A robot's leg needs a hinge that also springs it back, carries its air at up to 610 kPa and closes the leg's air inlet as it bends by 35 degrees; measure from the hinge, x along the leg. Behind it a housing offers a seat at x = -23 and a spigot of 7.8 x 6.8 mm, 9.3 x 8.3 at its bead, that ends at x = -16, and a cap with a 13.2 mm bore presses back to x = -19.6 inside an 18.3 mm pocket; in front, the leg's stem, also 7.8 x 6.8 mm, 8.7 x 7.7 at its barb, is pushed in up to a flange at x = 24.3, with 0.3 mm of film between, and held behind the barb by a 3.6 mm wide cable tie round the sleeve at x = 18; its inlet is a flat mouth, slanted at 20 degrees, that faces up and ends at x = 7. We need 20 a year.

One soft tube can be hinge, spring, duct and valve seat. I cast it in 30 Shore A silicone, in a printed mould, which suits 20 a year.

The bore is 7.5 × 6.5 mm with 1.5 mm corners, so both stems stretch it by 0.15 mm a side, and more at bead and barb. Its flats keep the leg from turning, and the upper one is the seat that lies down on the slanted mouth. The outside is 12 mm, which leaves walls of 2.25 and 2.75 mm.

At 610 kPa the thin wall would see 0.61 × 7.5 / (2 × 2.25) = 1.0 MPa and balloon. I therefore cast a bought braid, 0.3 mm thick, into the surface to take the hoop load. Its end spreads into a root flange, 17 mm across and 4 mm thick, which the cap squeezes by 0.6 mm, so pressure cannot pull the sleeve out. Pressure also pushes the leg out in front; there the cable tie draws the braid in behind the barb, and must not be left off. The front end stops at x = 24, leaving room for the film.

The part in FreeCAD (millimetres):

```python
"""Sleeve. Hinge, return spring and valve seat in one: a straight, flanged tube of 30 Shore A silicone, cast into its braid."""

import FreeCAD as App
import Part
from FreeCAD import Vector

SLEEVE_D, SLEEVE_ROOT, SLEEVE_END = 12, -23, 24
BORE_W, BORE_H, BORE_R = 7.5, 6.5, 1.5  # flats that clock spigot, sleeve and leg; the upper one is the valve's seat
ROOT_D, ROOT_T, ROOT_SQUEEZE = 17, 4, 0.6  # the flange on the sleeve's root, which the cap's collar presses onto the housing
BRAID_T = 0.3
BRAID_END, BRAID_FLARE = -22, 1.2  # the braid spreads into that flange
PILOT_END = SLEEVE_ROOT + ROOT_T - ROOT_SQUEEZE

r = SLEEVE_D / 2
root_front = SLEEVE_ROOT + ROOT_T

# half section of the flanged tube, with the braid's slot in the flange
outline = [
    (SLEEVE_ROOT, 0),
    (SLEEVE_ROOT, ROOT_D / 2),
    (root_front, ROOT_D / 2),
    (root_front, r + BRAID_T),
    (PILOT_END, r + BRAID_T),
    (BRAID_END, r + BRAID_FLARE + BRAID_T),
    (BRAID_END, r + BRAID_FLARE),
    (PILOT_END, r),
    (root_front, r),
    (SLEEVE_END, r),
    (SLEEVE_END, 0),
]
points = [Vector(x, y, 0) for x, y in outline]
section = Part.Face(Part.makePolygon(points + points[:1]))
sleeve = section.revolve(Vector(0, 0, 0), Vector(1, 0, 0), 360)

bore = Part.makeBox(SLEEVE_END - SLEEVE_ROOT, BORE_W, BORE_H, Vector(SLEEVE_ROOT, -BORE_W / 2, -BORE_H / 2))
bore = bore.makeFillet(BORE_R, [e for e in bore.Edges if e.BoundBox.XLength > 1])

result = sleeve.cut(bore)
Part.show(result)
```
